A mains microswitch and the rod that works it need a common holder in the base of a grinder, so that their positions agree. Heights are from the worktop and x, y from the motor's axis: two bosses at (±15, -25.8) end at 35 and take 2.9 mm screws; the switch, 19.8 x 10.2 x 6.4 mm with 2.35 mm holes 9.5 mm apart, stands plunger up with its holes' midpoint at x 6, height 60, its thickness centred on y -33.8. The rod's flat stem, 3.8 x 2.4 mm, runs upright at (-11.5, -33.8) through a 3.2 mm stroke and must not turn, and its return spring, 5.5 mm across, bears down at height 62.2 with up to 4 N, while the switch takes 5 N downward; the switch must go in without screws, and 300,000 sets are built a year.

It holds a live part, so the material is flame-retardant ABS. Holding switch and rod in one moulding keeps the distance between them free of assembly error.

A 2 mm plate stands in front of the switch. Two pins enter the switch's holes and carry the 5 N. Two hooks catch the ends of its case by about 0.45 mm, with 0.25 mm of play over its thickness. Windows through the plate form the barbs without a slide.

The rod runs in two guides, a sill at the foot and an eye higher up, 27 mm from end to end. Both have a flat opening of 4.05 x 2.65 mm, which keeps the stem from turning. The eye's top is the spring's seat. One slide from below forms this opening and both screw holes, so the guides line up. Two ears, joined by the sill, take the screws.

The part in CadQuery (millimetres):

```python
"""Switch clip. Plate with two ears, two pins, two hooks and two guides for the rod

Heights are from the worktop and x from the motor's axis, but y is from the middle of the rod's stem, at ROD_Y.
"""

import cadquery as cq

WALL = 2
SNAP_PLAY = 0.25
BOSS_TOP = 35
CLEAR = 3.3
BAR_T = 2.5
SLIDE_PLAY = 0.25
SWITCH_L = 19.8  # case length
SWITCH_H = 10.2  # case height
SWITCH_T = 6.4  # case thickness
SWITCH_BELOW = 2.9  # mounting holes above the case's foot
SWITCH_PITCH = 9.5  # between the mounting holes
SWITCH_HOLE = 2.35  # mounting hole
SWITCH_FREE = 8.9  # actuator's top at rest, above the holes
SPRING_FITTED = 10.5
ROD_W = 3.8
ROD_T = 2.4
ROD_Y = -33.8
STEM_X = -11.5
SWITCH_X = 6
SWITCH_Z = 60
SWITCH_ON_CLIP = cq.Location(
    cq.Plane(origin=(SWITCH_X, -SWITCH_T / 2, SWITCH_Z), xDir=(-1, 0, 0), normal=(0, 1, 0))
)  # plunger upward
NIB_H = 3
NIB_GAP = 0.8
LEAF_Z = SWITCH_Z + SWITCH_FREE + NIB_GAP + NIB_H
ROD_SPRING_Z = LEAF_Z - SPRING_FITTED
CLIP_PITCH, EAR_Y, EYE_W, EYE_T = 30, 8, 7, 3
HOOK_X, HOOK_FROM, HOOK_TO = SWITCH_L / 2 + 0.15, -1, 4  # from the middle of the switch's holes
CLIP_SCREWS = [(side * CLIP_PITCH / 2, ROD_Y + EAR_Y) for side in (-1, 1)]


def drafted(width, y0, y1, z0, z1, angle):
    """A prism across x = 0, from y0 to y1 at z0, that narrows on its way up to z1."""
    return (
        cq.Workplane("XY", origin=(0, (y0 + y1) / 2, z0))
        .rect(width, y1 - y0)
        .extrude(z1 - z0, taper=angle)
    )


def drafted_y(width, z0, z1, y0, y1, x=0):
    """A bar of this width from z0 to z1 at y0, that narrows on its way to y1."""
    return (
        cq.Workplane("ZX", origin=(x, y0, (z0 + z1) / 2))
        .rect(z1 - z0, width)
        .extrude(y1 - y0, taper=0.6)
    )


def hook_windows():
    """The ways to the clip's barbs, through its plate."""
    window = drafted(1.5, HOOK_FROM, HOOK_TO, -WALL, SWITCH_T + SNAP_PLAY, 0.6)
    return [
        window.translate((side * (HOOK_X - 0.7), 0, 0)).val().moved(SWITCH_ON_CLIP)
        for side in (-1, 1)
    ]


face, foot, ear = -SWITCH_T / 2, CLIP_PITCH / 2 + 3.6, BOSS_TOP + BAR_T
plate_h = SWITCH_Z + SWITCH_H - SWITCH_BELOW - BOSS_TOP

clip = (
    cq.Workplane("XZ", origin=(0, face, BOSS_TOP + plate_h / 2))
    .rect(2 * foot, plate_h)
    .extrude(WALL, taper=1)
)
# sill between the ears: the lower guide
clip = clip.union(drafted_y(CLIP_PITCH, BOSS_TOP, ear, face, EAR_Y - 4))
# upper guide and spring seat
clip = clip.union(drafted_y(EYE_W + 0.6, ROD_SPRING_Z - EYE_T, ROD_SPRING_Z, face, -face, STEM_X))
for x, _ in CLIP_SCREWS:
    clip = clip.union(drafted_y(EYE_W, BOSS_TOP, ear, face, EAR_Y + EYE_W / 2, x))

# For the clip's screws, and the flat way through both guides that keys the rod's stem.
screws = (
    cq.Workplane("XY", origin=(0, 0, BOSS_TOP))
    .pushPoints([(x, y - ROD_Y) for x, y in CLIP_SCREWS])
    .circle(CLEAR / 2)
    .extrude(BAR_T)
)
stem_way = (
    cq.Workplane("XY", origin=(STEM_X, 0, BOSS_TOP))
    .rect(ROD_W + SLIDE_PLAY, ROD_T + SLIDE_PLAY)
    .extrude(ROD_SPRING_Z - BOSS_TOP)
)
clip = clip.cut(screws).cut(stem_way)

hooks = (
    cq.Workplane("XZ")
    .polyline(
        [
            (HOOK_X - 0.6, 0),
            (HOOK_X + 1.2, 0),
            (HOOK_X + 1, SWITCH_T + 2),
            (HOOK_X + 0.2, SWITCH_T + 2),
            (HOOK_X - 0.6, SWITCH_T + 0.6),
        ]
    )
    .close()
    .extrude(SWITCH_H, both=True)
    .mirror("YZ", union=True)
    .intersect(drafted(3 * HOOK_X, HOOK_FROM, HOOK_TO, -WALL, SWITCH_T + 3, 0.6))
)
for side in (-1, 1):
    pin = cq.Solid.makeCone(
        SWITCH_HOLE / 2 - 0.05, SWITCH_HOLE / 2 - 0.1, 5, pnt=cq.Vector(side * SWITCH_PITCH / 2, 0, 0)
    )
    hooks = hooks.union(cq.Workplane(obj=pin))
clip = clip.union(cq.Workplane(obj=hooks.val().moved(SWITCH_ON_CLIP)))

for window in hook_windows():
    clip = clip.cut(cq.Workplane(obj=window))

result = clip
```
